A small indoor aircraft has two carbon booms under its wing. A strut props each boom against the wing's spar, so that a sideways push on the wheel cannot roll the boom over. Please design the piece that joins strut and boom.

Take as datum the point where the strut's centre line meets the boom's axis. The boom is a 4 mm tube that runs fore and aft, unbroken, through this point. It is pushed in lengthwise after the strut is in place, and is then glued to the piece. The strut is a 1.5 mm carbon tube. From the datum it heads for a point 43 mm inboard, 32 mm aft and 35 mm up, which is 60° to the boom.

The strut pushes or pulls with up to 8 N. The air is dry and at room temperature. One shape must serve port and starboard; we need six a year.

Two tubes must meet at 60° and pass 8 N. A sleeve with a slanting socket does this in one piece, and powder printing in PA12 makes it without tooling.

The sleeve is 7 mm long with a 4.3 mm bore, since it stays as printed, and a 0.8 mm wall. Small countersinks lead the boom in. The socket reaches 10 mm from the datum and is drilled to 1.6 mm for a close glue fit. Its floor lies 4 mm from the datum, so the drill leaves about 0.9 mm of nylon over the bore.

With the strut's end at 4.5 mm, 5.5 mm of it is glued: 8 N over 26 mm² is 0.3 MPa. Along the boom the strut pulls with 8 N × cos 60° = 4 N, which the glue in the sleeve holds: over some 80 mm² that is 0.05 MPa. The socket's root reaches 3.6 mm along the boom, so the sleeve is shifted 1 mm that way to carry all of it. The piece is symmetrical about the plane of the two tubes, and so fits either side.

The model, in FreeCAD:

```python
"""Boom eye. The origin is the datum; the boom lies along x, which points aft, and the strut leaves in the xy plane, toward +x and +y."""

import math

import FreeCAD as App
import Part
from FreeCAD import Vector

GLUE, PRINT_PLAY = 0.1, 0.3  # play of a socket or slot that is drilled or cut in foam; of one that stays as printed
STRUT_D = 1.5
EYE_WALL, EYE_L, EYE_SHIFT = 0.8, 7, 1  # the eyes at the struts' ends; the sleeve is shifted toward its sockets
EYE_FLOOR, EYE_REACH, EYE_SPARE = 4.5, 10, 0.5  # the strut's end and the socket's mouth, from the middle of the tube; room for the drill's point
BOOM_X, BOOM_Z = 165, 152
BOOM_D = 4
BOOM_STRUT_Y, BOOM_STRUT_X = 236, 122  # a strut from boom to spar takes the side loads of wheel and vane
SPAR_Y = 268
SPAR_Z = 187
BOOM_STRUT = [Vector(BOOM_X, BOOM_STRUT_Y, BOOM_Z), Vector(BOOM_STRUT_X, SPAR_Y, SPAR_Z)]


def eye_ways(axis):
    """The boom strut's direction in an eye's own axes, where it meets a tube that lies along this axis."""
    angle = (BOOM_STRUT[1] - BOOM_STRUT[0]).getAngle(Vector(*axis))
    return [Vector(math.cos(angle), math.sin(angle), 0)]


BOOM_EYE = eye_ways((0, 1, 0))
d = BOOM_D
ways = BOOM_EYE

bore, socket = (d + PRINT_PLAY) / 2, (STRUT_D + GLUE) / 2
aft = Vector(1, 0, 0)
low, high = Vector(EYE_SHIFT - EYE_L / 2, 0, 0), Vector(EYE_SHIFT + EYE_L / 2, 0, 0)

eye = Part.makeCylinder(bore + EYE_WALL, EYE_L, low, aft)
for way in ways:
    eye = eye.fuse(Part.makeCylinder(socket + EYE_WALL, EYE_REACH, Vector(0, 0, 0), way))
eye = eye.removeSplitter()

for way in ways:
    eye = eye.cut(Part.makeCylinder(socket, EYE_REACH - EYE_FLOOR + EYE_SPARE, way * EYE_REACH, way * -1))

eye = eye.cut(Part.makeCylinder(bore, EYE_L, low, aft))
for end, inward in ((high, aft * -1), (low, aft)):
    eye = eye.cut(Part.makeCone(bore + 0.3, 0, bore + 0.3, end, inward))

result = eye.removeSplitter()
Part.show(result)
```
